The side guard of a wheelchair platform ends in a 22 mm round tube that comes down to the deck at 67 degrees, leaning along the platform. It has to be held there, yet come off for repair. An M6 bolt crosses the tube through a steel sleeve, 19 mm above the deck, and the tube's plugged end reaches 15.2 mm below the bolt.

A hand-tightened strap pulls the guard with about 300 N. It hooks in near the guard's top, 462 mm above the bolt, and about a third of its pull, 100 N, is sideways, toward the middle of the platform. The deck's edge is 15.5 mm outboard of the tube's middle, and water runs off past it. Inboard, the deck's level strip ends 10.5 mm from the tube's middle, where the wheel lane dips away. Both sides of the machine have one, so 300 a year.

The bolt should clamp the tube between two cheeks, so this is a U of 2.5 mm DC01 sheet, laser-cut, bent twice and welded to the deck by its base. Inside it is 22.3 mm wide: the tube drops in, and the bolt has only 0.3 mm to close before it grips.

The cheeks are 30 mm high and 26 mm long, with the 6.6 mm bolt holes at 19 mm. That leaves about 1.3 mm between the tube's end and the U's base. The strap's pull by itself gives 300 / (2 × 2.5 × 6) = 10 MPa at the holes.

Its sideways share weighs far more, as it acts high up: 100 N × 462 mm = 46 N m, if the guard's rear end takes none of it. That lifts one cheek and presses the other down with 46 200 / 24.8 = 1860 N, or 1860 / (2.5 × 6) = 124 MPa at a hole, which DC01 bears. Welded only across its open ends, the U would bend at its corners with a lever of 3.75 mm: 1860 × 3.75 / (26 × 2.5² / 6) = 258 MPa, where the softest DC01 yields at about 140. So the weld must also fill the grooves under both bends, inboard as far as the strip's edge. That leaves a lever of 1.9 mm at most and 130 MPa. But the 100 N also pushes the cheeks over, 50 N on each, 17.5 mm above the middle of the sheet at the bend: 50 × 17.5 / (26 × 2.5² / 6) = 32 MPa more. On the inboard cheek the two add up to 162 MPa, too much for the softest DC01. So besides those welds the U needs S235 sheet in place of DC01, equally thick and bent to the same radius, which yields at 235.

Outside width is 27.3 mm, so it ends nearly 2 mm inside the deck's edge. Inboard it hangs 3 mm past the level strip, but the flat of its base, 17.3 mm wide, lies wholly on it. The top corners are rounded to 10 mm, as feet pass here. The open ends let water out.

The part in FreeCAD (millimetres):

```python
"""Guard clevis."""

import FreeCAD as App
import Part
from FreeCAD import Vector

CLEAR = {3: 3.4, 4: 4.5, 5: 5.5, 6: 6.6, 8: 9, 10: 11}  # clearance holes
DECK_Z = 235
GUARD_FOOT = (-931, 254)
CLEVIS_T, CLEVIS_L, CLEVIS_H, CLEVIS_W = 2.5, 26, 30, 27.3


def bent(length, width, height, z, radius):
    """A block centred on the z axis, standing on z, with its two lower edges along x rounded."""
    block = Part.makeBox(length, width, height, Vector(-length / 2, -width / 2, z))
    edges = [e for e in block.Edges if abs(e.CenterOfMass.x) < 1e-6 and abs(e.CenterOfMass.z - z) < 1e-6]
    return block.makeFillet(radius, edges)


half, hole = CLEVIS_W / 2, GUARD_FOOT[1] - DECK_Z

# the inside bend radius is one thickness
clevis = bent(CLEVIS_L, CLEVIS_W, CLEVIS_H, 0, 2 * CLEVIS_T)
top_ends = [e for e in clevis.Edges if abs(e.CenterOfMass.y) < 1e-6 and abs(e.CenterOfMass.z - CLEVIS_H) < 1e-6]
clevis = clevis.makeFillet(10, top_ends)
clevis = clevis.cut(bent(CLEVIS_L + 2, CLEVIS_W - 2 * CLEVIS_T, CLEVIS_H, CLEVIS_T, CLEVIS_T))
clevis = clevis.cut(Part.makeCylinder(CLEAR[6] / 2, CLEVIS_W + 2, Vector(0, -half - 1, hole), Vector(0, 1, 0)))

result = clevis
Part.show(result)
```
